- Holds an upright side bar out from the rail of a tilting bed. Two of these, 140 mm apart, carry each bar.
- Rail: flat steel face, part of a welded frame. This is the datum.
- Side bar: stainless box tube, 70 mm across and 2 mm thick, with its near face 179 mm from the rail. Its near wall has a 22 mm hole and its far wall an 11 mm hole, in line.
- A plastic apron stands in between, with a 34 mm hole for this part.
- Load: somebody leans on the bar's lower end with 500 N, 180 mm below the lower outrigger. That one then takes 500 x 320 / 140 = 1.14 kN, fore or aft.
- The bar comes off for service and must not be dented by its fastening.
- 120 a year.

A round bar suits both the apron's hole and a lathe. I turn it from S235, which welds to the rail without trouble, 30 mm across up to the side bar.

There a 20 mm spigot, 68 mm long, passes the near wall and reaches the inside of the far wall. An M10 screw, in a thread 28 mm deep, then clamps that wall against solid steel, so the thin tube isn't squeezed together.

The load acts at the far wall, 247 mm from the rail. At the weld, 1.14 kN gives 282 N m, or 106 MPa in the 30 mm section. At the spigot's root it gives 78 N m, or 99 MPa. Both are under half of S235's yield. The apron's hole leaves 2 mm all round.

The model, in build123d:

```python
"""Outrigger."""

from build123d import *

STAY_X = 559
RAIL_X = 325
RAIL_OUT = RAIL_X + 20
SIDE_BAR = (70, 40, 2)
Z = Vector(0, 0, 1)
UP = (Align.CENTER, Align.CENTER, Align.MIN)


def stepped(steps, lead=0.5):
    """(radius, z) along a shaft of (diameter, length) steps, with a lead-in on each outer corner."""
    points, z, radii = [], 0, [0, *(d / 2 for d, _ in steps), 0]
    for (_, length), before, r, after in zip(steps, radii, radii[1:], radii[2:]):
        points += [(r - lead, z), (r, z + lead)] if r - before > lead else [(r, z)]
        z += length
        points += [(r, z - lead), (r - lead, z)] if r - after > lead else [(r, z)]
    return points


def shaft(steps, start=0, lead=0.5):
    points = [(r, z + start) for r, z in stepped(steps, lead)]
    with BuildSketch(Plane.XZ) as half:
        Polygon((0, start), *points, (0, points[-1][1]), align=None)
    revolve(half.sketch, Axis.Z)


def pegs(points, way, d, length, mode=Mode.ADD):
    with Locations(*[Plane(origin=p, z_dir=way) for p in points]):
        Cylinder(d / 2, length, align=UP, mode=mode)


def holes(points, way, d, depth):
    pegs(points, way, d, depth, Mode.SUBTRACT)


OUTRIGGER = [(30, STAY_X - SIDE_BAR[0] / 2 - RAIL_OUT), (20, SIDE_BAR[0] - SIDE_BAR[2])]  # its spigot reaches the side bar's outer wall

with BuildPart() as bar:
    shaft(OUTRIGGER)
    holes([(0, 0, OUTRIGGER[0][1] + OUTRIGGER[1][1])], -Z, 10, 28)

result = bar.part
```
